- Radiates the 27 MHz signal of a toy's hand-held remote to a car at least 3 m away.
- Datum: the centre of an M2 screw, head Ø4, which clamps the antenna onto a flat solder tag of Ø4.2. The tag lies on a wooden plate whose edge is 4.3 mm above the screw.
- Room: 125 mm upward from the datum.
- It must stand up along the plate, spring back when a child bends it, and have no end that could stab.
- It is screwed on by the child, and the only electrical contact is under the screw's head.
- Dry rooms; 20,000 a year.

A quarter wave at 27 MHz is about 2.8 m, so anything that fits in 125 mm is electrically very short. Below the whip I wind a coil: 15.5 turns of 1.8 mm radius put about 176 mm of wire into 15.5 mm of height. It hardly loads the antenna: its 0.18 µH make about 30 Ω at 27 MHz, against some 5.9 kΩ of the whip's capacitance, which is roughly 1 pF. What it does give is a soft foot, on which the whip bends and springs back. The wire is bare, so a 1 mm pitch keeps 0.4 mm between turns. What this gives in range must be tested. If it falls short of 3 m, an inductor between the transmitter and the solder tag can do the loading. The whip's 1 pF alone would ask for about 35 µH, but the capacitance of the inductor itself, the tag and the screw counts too: with 1 pF more, about 17 µH is right. So the value must be found by trial on the finished remote, held in a hand, with an inductor whose own resonance lies well above 27 MHz.

Everything is one piece of 0.6 mm stainless spring wire, bent on a wire former. It springs back, doesn't rust and has no joint to fail.

The eye is 2.4 mm inside and 3.6 mm outside, so it passes the screw and lies wholly under its head. A 5 mm neck lifts the coil clear of the plate's edge. Above it stands an 85 mm whip, which ends in a loop of 2 mm radius so that it can't stab. The top is 110 mm above the screw.

The part in CadQuery (millimetres):

```python
"""Remote antenna.

The origin lies on the screw's axis, in the middle of the eye's wire; y points up along the plate and z away from it.
"""

import math
import cadquery as cq

TIP_LOOP = 2 * [("BEND", 145, 2)]  # the whip ends in a loop, so that it can't stab
REMOTE_WIRE, REMOTE_EYE_R, REMOTE_EYE_ANGLE, REMOTE_BEND_R = 0.6, 1.5, 280, 1.2
REMOTE_NECK, REMOTE_WHIP = 5, 85
LOAD_COIL_R, LOAD_COIL_PITCH, LOAD_COIL_TURNS = 1.8, 1, 15.5
LOAD_COIL_LEAD = math.degrees(math.atan(LOAD_COIL_PITCH / (2 * math.pi * LOAD_COIL_R)))
REMOTE_ANTENNA_START = cq.Location((0, 0, 0), (0, 0, 1), REMOTE_EYE_ANGLE - 180) * cq.Location(
    cq.Plane(origin=(REMOTE_EYE_R, 0, 0), xDir=(-1, 0, 0), normal=(0, -1, 0))
)
REMOTE_ANTENNA_MOVES = [*2 * [("BEND", REMOTE_EYE_ANGLE / 2, REMOTE_EYE_R)], ("FEED", REMOTE_NECK), ("TURN", -90),
                        ("BEND", 90 - LOAD_COIL_LEAD, REMOTE_BEND_R), ("TURN", 90),
                        ("BEND", 360 * LOAD_COIL_TURNS, LOAD_COIL_R, LOAD_COIL_PITCH), ("TURN", 90),
                        ("BEND", 90 - LOAD_COIL_LEAD, REMOTE_BEND_R), ("FEED", REMOTE_WHIP), ("TURN", 90), *TIP_LOOP]


def wire_path(start, moves):
    """The centre line of a bent wire: straight feeds, turns about the wire, and bends, which wind coils if they have a pitch."""
    at = start  # z runs along the wire, x points toward the centre of the next bend
    edges = []
    for word, amount, *sizes in moves:
        if word == "FEED":
            edges.append(cq.Edge.makeLine(cq.Vector(0, 0, 0), cq.Vector(0, 0, amount)).moved(at))
            at = at * cq.Location((0, 0, amount))
        elif word == "TURN":
            at = at * cq.Location((0, 0, 0), (0, 0, 1), amount)
        else:
            radius, pitch = (*sizes, 0)[:2]
            rise = pitch * amount / 360
            axis = cq.Location(cq.Plane(origin=(radius, 0, 0), xDir=(-1, 0, 0), normal=(0, 2 * math.pi * radius, pitch)))
            if pitch:
                edge = cq.Wire.makeHelix(pitch, rise, radius).Edges()[0]
            else:
                edge = cq.Edge.makeCircle(radius, angle1=0, angle2=amount)
            edges.append(edge.moved(at * axis))
            at = at * axis * cq.Location((0, 0, rise), (0, 0, 1), amount) * axis.inverse
    return cq.Wire.assembleEdges(edges)


wire = REMOTE_WIRE
start = REMOTE_ANTENNA_START
moves = REMOTE_ANTENNA_MOVES

path = cq.Workplane(obj=wire_path(start, moves))
result = cq.Workplane(cq.Plane(start)).circle(wire / 2).sweep(path, transition="transformed")
```
